High on a router's head, a tube that joins two dust hoses must be held out in front of a steel mast. The mast ends in an upright plate, 350 wide, 105 high and 5 thick. The tube is steel, 60 x 2 and 200 long. Its rear end lies on the plate's centreline, 20 mm in front of the plate and 150 below its top, and from there it points forward and 24° down. Both tube ends must stay free for hoses: at least 60 mm at the rear and 30 at the front. The hoses tug with up to 50 N in any direction. Only 40 are made a year.

Mast plate and tube are both plain steel, so a flat web welded between them is enough: S235, 5 mm thick, cut by laser, with no bends.

It has four corners. One edge, 65 mm high, stands against the mast plate. The opposite edge lies along the tube's top at the same 24°, from 90 to 160 mm along it. That gives 70 mm of weld and leaves 90 mm of bare tube at the rear and 40 at the front. The rear needs that much because the web's lower edge runs back over it at only 11° to the tube: a hose cuff 4 mm thick goes on about 69 mm. With the slanted edge starting at 70 mm, the weld is 20 mm longer, but the cuff jams after 52 mm, 8 short of the 60 needed. The slanted edge also sets the tube's angle for the welder.

A web is stiff up and down but weak sideways, so a sideways tug decides. With 50 N at the tube's front end, the narrowest section near the mast is 47 x 5 and sees 50 x 251 = 12.6 N m, or about 65 MPa. That is well below the 235 at which the steel yields.

The part in CadQuery (millimetres):

```python
"""Hose arm, drawn from the side: x points forward and y up. The mast plate's front face is x = 95, and its top is y = 1230."""

import cadquery as cq

MAST_T = 5
MAST = [(-15, 260), (145, 260), (145, 555), (90, 555), (90, 1230), (55, 1230), (-15, 1080)]
STUB_TUBE, STUB_AT, STUB_TILT, HOSE_ARM_T = (60, 2, 200), (115, 1080), 24, 5  # the tube, its rear end, its tilt and the web's thickness

STUB_PLACE = cq.Location((STUB_AT[0], 0, STUB_AT[1]), (0, 1, 0), 90 + STUB_TILT)

x, top = MAST[4][0] + MAST_T, MAST[4][1]
a, b = [(STUB_PLACE * cq.Location((-STUB_TUBE[0] / 2, 0, s))).toTuple()[0] for s in (90, 160)]  # a hose cuff goes on 69 before it meets the web
arm = (
    cq.Workplane("XY")
    .polyline([(x, top - 15), (x, top - 80), (a[0], a[2]), (b[0], b[2])])
    .close()
    .extrude(HOSE_ARM_T / 2, both=True)
)

result = arm
```
